- Lies under the heads of eight M8 cap screws that tie a robot's elbow casting to its gear, and protects the aluminium beneath them.
- Screws: evenly spaced on a 42 mm circle; heads 13 mm across.
- Casting: A356-T6, with a round machined seat of 57 mm and a 28 mm bore in its middle.
- The joint must pass 204 N m by friction alone; count on 0.15.
- Enclosed and dry; assembled once, seldom opened; 1,000 a year.

Friction of 0.15 at 21 mm radius needs 204 / (0.15 × 0.021) = 65 kN, or 8.1 kN from each screw. Straight on the casting, a 13 mm head round a 9 mm hole bears on only 69 mm², which is 117 MPa. A356-T6 yields at 165 to 200 MPa and would bear that, but the screws are tightened harder: even one of class 8.8 pulls about 17 kN at its usual 25 N m. That makes about 250 MPa, under which the heads would sink into the aluminium and the joint would lose grip.

One common ring spreads the load of all eight, 136 kN, over 1,340 mm², about 100 MPa on average. It is also quicker to fit than eight loose washers, which could drop into the elbow.

The ring is 56 mm outside, so it drops into the seat with 0.5 mm all round, and 28 inside, where the casting ends. Both edges lie just beyond the screw heads. It is laser cut from 2 mm S355, hard enough for the heads not to dig in, and zinc plated.

CAD program (build123d, mm):

```python
"""J3 clamp ring."""

from collections import namedtuple
from build123d import *

CLEAR = {3: 3.4, 4: 4.5, 5: 5.5, 6: 6.6, 8: 9, 10: 12}
Gear = namedtuple("Gear", "size ratio output proud body flange length thick bearing cup hollow shaft stub out_circle out_count out_m circle count m grams")
J3_GEAR = Gear(25, 100, 73, 3.5, 86, 107, 46, 10, 16, 63, 0, 14, 12, 42, 8, 8, 96, 12, 4, 1500)
CLAMP_RING = 2
g = J3_GEAR
wide = 14

with BuildPart() as washer:
    with BuildSketch():
        Circle((g.out_circle + wide) / 2)
        Circle((g.out_circle - wide) / 2, mode=Mode.SUBTRACT)
        with PolarLocations(g.out_circle / 2, g.out_count):
            Circle(CLEAR[g.out_m] / 2, mode=Mode.SUBTRACT)
    extrude(amount=CLAMP_RING)

result = washer.part
```
